Crews take a quadcopter's legs off after each flight, by finger and often in gloves. One lever per leg clamps it and must stay shut under vibration. Datum: the lever's pivot; s up the leg, n outward.

- Pivot: fixed 3 mm pin between bracket cheeks 26.6 mm apart.
- A steel shoe on a rubber pad lies below; when clamped, its top is at n = −4.74 and pushes back with up to 200 N.
- To free the leg, the shoe must be let out by at least 0.5 mm.
- A fixed 3 mm cross pin at s = −11.5, n = −5.4 can serve as a stop.
- The bracket ends at s = −15; beyond it the leg's face lies at n = −7.
- Room to swing outward: 125°.
- Outdoors; 240 a year.

An eccentric clamps with one movement and has no loose parts. The cam has a 3.8 mm radius, set 1 mm off the pivot. Shut, it has gone 20° past centre, with its heel on the cross pin. The shoe's 200 N then acts 1 × sin 20° = 0.34 mm past the pivot, and turns the lever further shut. Swung 125° open, the cam stands 1.2 mm back from its clamped place, more than the 0.5 mm needed.

A gloved fingertip is about 13 mm thick. Under a handle that lay along the leg and reached 23 mm from the pivot it would find only 5.4 mm. So the handle slopes outward from the heel and reaches 30 mm from the pivot, 15 mm past the bracket's end. Its underside there is at n = +8, 15 mm off the leg, and 6 mm further in the gap is still 13 mm: the fingertip gets under and lifts it.

Cam and handle are 22 mm wide. Hubs 26.2 mm long centre them between the cheeks with 0.2 mm at each side. It is milled from 6061-T6: the whole profile and the reamed 3.03 mm pivot come from one side, so cam and bore stay true to each other. On the pin the load is only 200 / (3 × 26.2) = 2.5 MPa.

The part in CadQuery (millimetres):

```python
"""Leg lever. Turns about x. Its eccentric has gone CAM_PAST beyond centre when the heel lies on the cross pin."""

import math
import cadquery as cq

FORK_R = 3.3
LEG_T = 4.5
LEG_PAD = (18, 5, 2)
PAD_SQUEEZE = 0.5
SHOE_SIZE = (26, 14.2, 0.76)
SHOE_N = LEG_T / 2 + LEG_PAD[2] - PAD_SQUEEZE
CAM_R = 3.8
CAM_THROW = 1
CAM_PAST = 20
CAM_W = 22
CAM_HANDLE, CAM_LIFT = 30, 8  # the underside of the handle's tip, from the pivot; a gloved fingertip goes between it and the leg
CAM_HUB_D, CAM_HUB_W = 5.4, 26.2  # its hubs locate it between the cheeks
DOWEL_D = 3
PIN_CLEAR = 0.1
CAM_PIN = 243, SHOE_N + SHOE_SIZE[2] + CAM_R + CAM_THROW * math.cos(math.radians(CAM_PAST))  # s, n; both pins are given from the leg's foot and mid-plane, but the lever is drawn from its pivot, y up the leg and z outward
CROSS_PIN = 231.5, LEG_T / 2 + PIN_CLEAR + DOWEL_D / 2


def sin(angle):
    return math.sin(math.radians(angle))


def cos(angle):
    return math.cos(math.radians(angle))


heel = CROSS_PIN[0] - CAM_PIN[0], CROSS_PIN[1] + DOWEL_D / 2 - CAM_PIN[1]
centre = CAM_THROW * sin(CAM_PAST), -CAM_THROW * cos(CAM_PAST)
back = centre[1] + CAM_R
heel_end = centre[0] - math.sqrt(CAM_R**2 - (heel[1] - centre[1]) ** 2)  # where the heel's flat meets the eccentric

# A point's third number is the radius of that corner.
corners = [
    (-8, back, 8),
    (-CAM_HANDLE, CAM_LIFT + 2.2, 0.8),
    (-CAM_HANDLE, CAM_LIFT, 0.8),
    (heel[0] - 5, CAM_LIFT - 4.5, FORK_R),
    (heel[0] - 2, heel[1], 0.8),
    (heel_end, heel[1], FORK_R),
]

lever = (
    cq.Workplane("YZ")
    .moveTo(centre[0], back)
    .polyline([(y, z) for y, z, r in corners], includeCurrent=True)
    .threePointArc((centre[0] + CAM_R, centre[1]), (centre[0], back))
    .close()
    .extrude(CAM_W / 2, both=True)
)
for y, z, r in corners:
    lever = lever.edges(cq.selectors.NearestToPointSelector((0, y, z))).fillet(r)

hub = cq.Workplane("YZ").circle(CAM_HUB_D / 2).extrude(CAM_HUB_W / 2, both=True)
bore = cq.Workplane("YZ").circle((DOWEL_D + 0.03) / 2).extrude(CAM_HUB_W / 2, both=True)
lever = lever.union(hub).cut(bore)

result = lever
```
